- The lever under an aileron, by which a servo's pushrod moves it.
- Datum: hinge line, in the floor of the film's channel and of the horn's recess, about 1 mm above the aileron's underside; x aft, z down.
- The rod's pin, a steel screw M1.6 with thread along its whole length, lies parallel to the hinge, 13.5 mm straight below it.
- The rod ends in a fork ahead of the pin, with a slot 2.1 mm wide and 5 mm deep from the pin's axis. It rises forward at 7°.
- The aileron is bead-moulded foam of 150 g a litre, about 40 mm deep from hinge to trailing edge. A film hinge in a shallow channel covers its first 7.5 mm.
- It swings 20° each way. At stall the servo pulls or pushes the rod with 17 N at neutral, and with 21 N when the aileron is fully up.
- Outdoors, dry, with some knocks in landing.
- Two per aircraft, 20,000 a year.

The weak partner here is the foam, so the foot is sized first. It measures 13 × 18 mm, is 1.5 mm thick and is glued into a recess. A stalled servo loads it most with the aileron fully up, when the rod stands 7° + 20° = 27° to the foot. The foot's middle is 15 mm aft of the hinge, so the lever is 13.5 × cos 27° + 15 × sin 27° = 18.8 mm, and 21 N × 18.8 mm = 395 N·mm. Over a modulus of 18 × 13² / 6 = 507 mm³ that is about 0.8 MPa at the foot's edge. Such foam bears about 1 MPa, so the foot holds, but with little to spare: the glue must cover all of it. The foot starts 8.5 mm aft, 1 mm clear of the hinge film's channel.

The blade is 1.5 mm thick and runs in the fork with 0.3 mm on each side. It tapers from nearly the foot's full length to an eye of 2.4 mm radius. The 1.7 mm hole leaves 3.1 mm of material across the eye: 21 / (3.1 × 1.5) = 4.5 MPa, little for nylon.

Nylon also bends in a knock. It wears well on a smooth pin, but here the screw's thread turns in the eye and will widen it in time, so the play needs a look now and then. The injection mould parts in the plane of the blade, so a plain core makes the eye and nothing is drilled.

CAD program (FreeCAD, mm):

```python
"""Aileron horn. The origin is on the hinge line; x runs forward and z up, both opposite to the brief's."""

import math

import FreeCAD as App
import Part
from FreeCAD import Vector

THIN = 1.5  # blade and foot
ROD_HOLE = 1.7
HORN_RADIUS, HORN_EYE, HORN_FOOT = 13.5, 2.4, (-8.5, -21.5, 18)  # the foot's front, rear and width


def tan(degrees):
    return math.tan(math.radians(degrees))


def hull(circles, y):
    """The face at y within a belt around circles (x, z, radius), listed counterclockwise in x and z."""
    following = circles[1:] + circles[:1]
    # Direction from the centres to the tangent points of each straight run
    angles = [
        math.atan2(z2 - z1, x2 - x1) - math.acos((r1 - r2) / math.hypot(x2 - x1, z2 - z1))
        for (x1, z1, r1), (x2, z2, r2) in zip(circles, following)
    ]

    def spot(circle, angle):
        x, z, radius = circle
        return Vector(x + radius * math.cos(angle), y, z + radius * math.sin(angle))

    edges = []
    for k, circle in enumerate(circles):
        start, end = angles[k - 1], angles[k]
        middle = start + (end - start) % (2 * math.pi) / 2
        edges.append(Part.Arc(spot(circle, start), spot(circle, middle), spot(circle, end)).toShape())
        edges.append(Part.LineSegment(spot(circle, end), spot(following[k], end)).toShape())
    return Part.Face(Part.Wire(edges))


def foot_section(y, draft):
    """The foot's outline at y, narrowed on all sides by the draft from y = 0."""
    inset = y * tan(draft)
    x1, x2 = rear + inset, front - inset
    z1, z2 = -THIN + inset, -inset
    return Part.makePolygon([
        Vector(x1, y, z1),
        Vector(x2, y, z1),
        Vector(x2, y, z2),
        Vector(x1, y, z2),
        Vector(x1, y, z1),
    ])


front, rear, width = HORN_FOOT

blade = hull(
    [(0, -HORN_RADIUS, HORN_EYE), (front - 1, -THIN, 0.5), (rear + 1, -THIN, 0.5)],
    -THIN / 2,
).extrude(Vector(0, THIN, 0))
rod_hole = Part.makeCylinder(ROD_HOLE / 2, THIN + 2, Vector(0, -THIN / 2 - 1, -HORN_RADIUS), Vector(0, 1, 0))
blade = blade.cut(rod_hole)

half_foot = Part.makeLoft([foot_section(0, 0.6), foot_section(width / 2, 0.6)], True, True)
other_half = half_foot.mirror(Vector(0, 0, 0), Vector(0, 1, 0))

horn = blade.multiFuse([half_foot, other_half]).removeSplitter()  # foot

result = horn
Part.show(result)
```
